At the foot of a console post, welds, a disc and a socket need a neat cover that keeps out mops and fingers. It is made in two halves; design the left one. The right one will be its mirror image.

Datum: the floor, on the post's axis. Angles are taken from the direction that points away from the floor leg.

- The post is 36 mm in diameter and is already in place when the cover is fitted.
- A socket, 53 mm across, reaches up to 130 mm.
- A disc, 112 mm across, lies from 13.5 to 21.5 mm high. It has 5.5 mm holes 42 mm from the axis, at 50° and 120° on this side, for 4.2 × 19 mm tapping screws from below.
- The leg, 40 mm square, comes in at 180°, with its top at 61.5 mm.
- At 0° and 70 mm high an 8 mm knob screw passes through.
- 120 a year; wet cleaning.

The post is already standing, so the cover has to close round it from both sides. Each half stops 0.3 mm short of the middle plane, which leaves a narrow seam and keeps the halves from jamming.

I print it in PA12 powder. A moulding tool for each half wouldn't pay at 120 a year, and the undercut neck and inner bosses need no slides.

The wall is 3 mm thick. The shell is 66 mm in radius at the foot, 8 mm above the floor, so it hides the disc's rim. It narrows to 52 mm and ends in a collar 136 mm high, which clears the socket's top by 3 mm. Round the post there is 0.5 mm of air.

Two bosses, 10 mm across and 22 mm high, stand on the disc over its holes. A rib ties each to the wall. The screws pass 8 mm of disc and bite about 11 mm into 3.4 mm pilots. A 42 mm wide opening clears the leg, and a 10 mm hole clears the knob's screw.

CAD program (CadQuery, mm):

```python
"""Left bell."""

import math
import cadquery as cq


def sin(angle):
    return math.sin(math.radians(angle))


def cos(angle):
    return math.cos(math.radians(angle))


def polar(radius, angle, centre=(0, 0)):
    return centre[0] + radius * cos(angle), centre[1] + radius * sin(angle)


def bearing(start, end):
    """The angle of the line from one point to another."""
    return math.degrees(math.atan2(end[1] - start[1], end[0] - start[0]))


CLEAR = {3: 3.4, 4: 4.5, 5: 5.5, 6: 6.6, 8: 9, 10: 11, 14: 15}  # clearance holes, ISO 273
TAPPING_PILOT = 3.4
PRINT_WALL = 3
TUBE = 40
FOOT_H = 20
RIVET_HEAD = 1.5
FLOOR_Z = FOOT_H + RIVET_HEAD + TUBE / 2
DECK = FLOOR_Z + TUBE / 2
POLE_D = 36
DISC_Z = 13.5
DISC_T = 8
KNOB_Z = 70
BELL_PROFILE = ((66, 8), (66, 14), (58, 26, 20), (52, 122), (54, 124), (54, 136, 4))  # radius, z, rounding
BELL_SCREW_R, BELL_SCREWS, BELL_BOSS = 42, (50, 120), (10, 22)


def outline(*corners):
    """A polygon; a corner's third number is its radius."""
    points = [corner[:2] for corner in corners]
    sketch = cq.Sketch().polygon([*points, points[0]])
    for x, y, *radius in corners:
        if radius:
            nearest = cq.selectors.NearestToPointSelector((x, y, 0))
            sketch = sketch.reset().vertices(nearest).fillet(radius[0])
    return sketch.reset()


def shifted(corners, inset):
    """The corners of a line moved to its left by inset, with radii to suit."""
    moved = []
    last = len(corners) - 1
    for i, (x, y, *radius) in enumerate(corners):
        before = bearing(corners[max(i, 1) - 1], corners[max(i, 1)])
        after = bearing(corners[min(i, last - 1)], corners[min(i, last - 1) + 1])
        turn = (after - before + 180) % 360 - 180
        moved.append((
            *polar(inset / cos(turn / 2), before + turn / 2 + 90, (x, y)),
            *[r - math.copysign(1, turn) * inset for r in radius],
        ))
    return moved


def band(thickness, *outside):
    """The section of a folded sheet that lies to the left of a line."""
    return outline(*outside, *reversed(shifted(outside, thickness)))


top, neck, (boss_d, boss_h), floor = BELL_PROFILE[-1][1], POLE_D / 2 + 0.5, BELL_BOSS, DISC_Z + DISC_T
outside = (*BELL_PROFILE, (neck, top))

half = cq.Workplane("XZ").placeSketch(band(PRINT_WALL, *outside)).revolve(180, (0, 0, 0), (0, 1, 0))

# a screw boss with its rib to the wall
seat = cq.Workplane("XY", origin=(BELL_SCREW_R, 0, floor))
rib = seat.box(BELL_PROFILE[2][0] - BELL_SCREW_R - 2, PRINT_WALL, boss_h, centered=(False, True, False))
boss = (
    seat.circle(boss_d / 2).extrude(boss_h)
    .union(rib)
    .cut(cq.Workplane("XY", origin=(BELL_SCREW_R, 0, floor)).circle(TAPPING_PILOT / 2).extrude(boss_h))
)
for angle in BELL_SCREWS:
    half = half.union(boss.rotate((0, 0, 0), (0, 0, 1), angle))

# the opening for the tube, and the knob's hole
half = half.cut(
    cq.Workplane("XY")
    .box(BELL_PROFILE[0][0], TUBE + 2, DECK + 1, centered=(False, True, False))
    .translate((-BELL_PROFILE[0][0], 0, 0))
)
half = half.cut(
    cq.Workplane("YZ", origin=(0, 0, KNOB_Z)).circle((CLEAR[8] + 1) / 2).extrude(BELL_PROFILE[0][0])
)

# the seam
half = half.cut(cq.Workplane("XY").box(3 * BELL_PROFILE[0][0], 2 * 0.3, top + 10, centered=(True, True, False)))

result = half
```
